- Covers the slot through which a laser scanner looks out behind a patrol robot. People should see a dark band, not the scanner.
- The slot is 284 mm wide and 24 mm high, centred 562 mm above the floor, in a shell 4 mm thick.
- There the shell's outside is nearly elliptical in plan, about 195 mm to each side and 190 mm deep. It is narrowest near height 545 and widens above and below.
- The scanner's axis is 130 mm behind the robot's centre; it sweeps level and works in the infrared.
- Knocks from bags and cleaning cloths; indoor light only.
- Needed: 100 a year.

The scanner must see out through almost the whole half circle behind the robot, so the window has to wrap round the shell without a joint. The shell curves both ways at this height; a flat strip merely bent round would stand off it. I therefore vacuum form the window to the shell's inner surface.

The sheet is polycarbonate, black to the eye and clear in the infrared. It takes knocks that would crack acrylic. It is 2 mm thick and even, as the beam crosses it at a slant toward the slot's ends.

It lies behind the shell, not in the slot, so its cut edge is hidden and needs no close fit. A 10 mm overlap on every side, 304 × 44 mm in all as seen from behind, gives room for the adhesive, with 0.2 mm allowed for its thickness. A push from outside pulls on that bonded border, so it runs all the way round. The corners stay square because nobody sees them.

The part in CadQuery (millimetres):

```python
"""Rear window."""

import math
import cadquery as cq

WALL = 4
BOND = 0.2
WAIST_ROWS = [(425, 214, 213, 213, 2.05, 2.05), (455, 205, 201, 201, 2.05, 2.05), (490, 196, 191, 191, 2.1, 2.1),
              (545, 194, 189, 189, 2.1, 2.1), (620, 198, 195, 195, 2.15, 2.15), (710, 203, 203, 203, 2.15, 2.15)]
SLOT_Z, SLOT, WINDOW_LAP, WINDOW_T = 562, (284, 24), 10, 2
REACH = 400


def outline(x, y0, y1, z0, z1, n, mid, slope):
    """The outline across X at x: y0 to y1 wide at height mid, z0 to z1 high. n: fullness above and below. Both halves lean in by slope."""
    y, half, edges = (y0 + y1) / 2, (y1 - y0) / 2, []
    for high, power in zip((z1 - mid, z0 - mid), n):
        lean = min(slope * abs(high), 0.6 * half)
        turns = [k * math.pi / 400 for k in range(401)]
        rise = [abs(math.sin(t)) ** (2 / power) if 0 < k < 400 else 0 for k, t in enumerate(turns)]
        fine = [(y + (half - lean * r) * math.copysign(abs(math.cos(t)) ** (2 / power), math.cos(t)), mid + high * r) for t, r in zip(turns, rise)]
        run = [0]
        for a, b in zip(fine, fine[1:]):
            run.append(run[-1] + math.dist(a, b))
        spots = [(sum(r <= s for r in run) - 1, s) for s in [run[-1] * k / 12 for k in range(1, 12)]]
        between = [[u + (v - u) * (s - run[i]) / (run[i + 1] - run[i]) for u, v in zip(fine[i], fine[i + 1])] for i, s in spots]
        ways = [cq.Vector(0, -lean, way * high).normalized() * (run[-1] / 12) for way in (1, -1)]
        points = [cq.Vector(x, *p) for p in (fine[0], *between, fine[-1])]
        edges.append(cq.Edge.makeSpline(points, tangents=ways, parameters=list(range(13)), scale=False))
    return cq.Wire.assembleEdges(edges)


def even(rows):
    """Rows at even steps, on curves that pass through the given ones and never overshoot them."""
    steps = [math.hypot(b[0] - a[0], max(abs(v - u) for u, v in zip(a[1:5], b[1:5]))) for a, b in zip(rows, rows[1:])]
    rates = [[(v - u) / h for u, v in zip(a, b)] for a, b, h in zip(rows, rows[1:], steps)]
    slopes = [rates[0], *([2 * p * q / (p + q) if p * q > 0 else 0 for p, q in zip(a, b)] for a, b in zip(rates, rates[1:])), rates[-1]]
    out, count = [], 26
    for i in range(count):
        s, k = i * sum(steps) / (count - 1), 0
        while k < len(steps) - 1 and s > steps[k]:
            s, k = s - steps[k], k + 1
        t, h = s / steps[k], steps[k]
        out.append([(1 + 2 * t) * (1 - t) ** 2 * a + t * (1 - t) ** 2 * h * p + t * t * (3 - 2 * t) * b + t * t * (t - 1) * h * q
                    for a, b, p, q in zip(rows[k], rows[k + 1], slopes[k], slopes[k + 1])])
    return out


def skin(rows, wall, at, draft=1.5):
    """A smooth solid along X through rows (x, y0, y1, z0, z1, n above, n below, mid), less wall all round."""
    rows, wires = even(rows), []
    for k, row in enumerate(rows):
        a, b = rows[max(k - 1, 0)], rows[min(k + 1, len(rows) - 1)]
        rise = [math.hypot(1, (b[i] - a[i]) / (b[0] - a[0])) for i in range(1, 5)]
        sizes = [row[i + 1] + wall * rise[i] * (-1) ** i for i in range(4)]
        wire = outline(row[0], *sizes, row[5:7], row[7], math.tan(math.radians(draft)) * min(max(rise[:2]), 4))
        wires.append(wire.moved(cq.Location(at)))
    return cq.Workplane(obj=cq.Solid.makeLoft(wires))


UPRIGHT = cq.Plane(origin=(0, 0, 0), xDir=(0, 0, 1), normal=(0, 1, 0))


def waist_skin(wall):
    return skin([(z, -a, a, -back, front, *n, 0) for z, a, back, front, *n in WAIST_ROWS], wall, UPRIGHT)


bounds = (
    cq.Workplane("XZ", origin=(0, 0, SLOT_Z))  # seen from behind: x, z
    .rect(SLOT[0] + 2 * WINDOW_LAP, SLOT[1] + 2 * WINDOW_LAP)
    .extrude(REACH)
)

result = (
    waist_skin(WALL + BOND)
    .intersect(bounds)
    .cut(waist_skin(WALL + BOND + WINDOW_T))
)
```
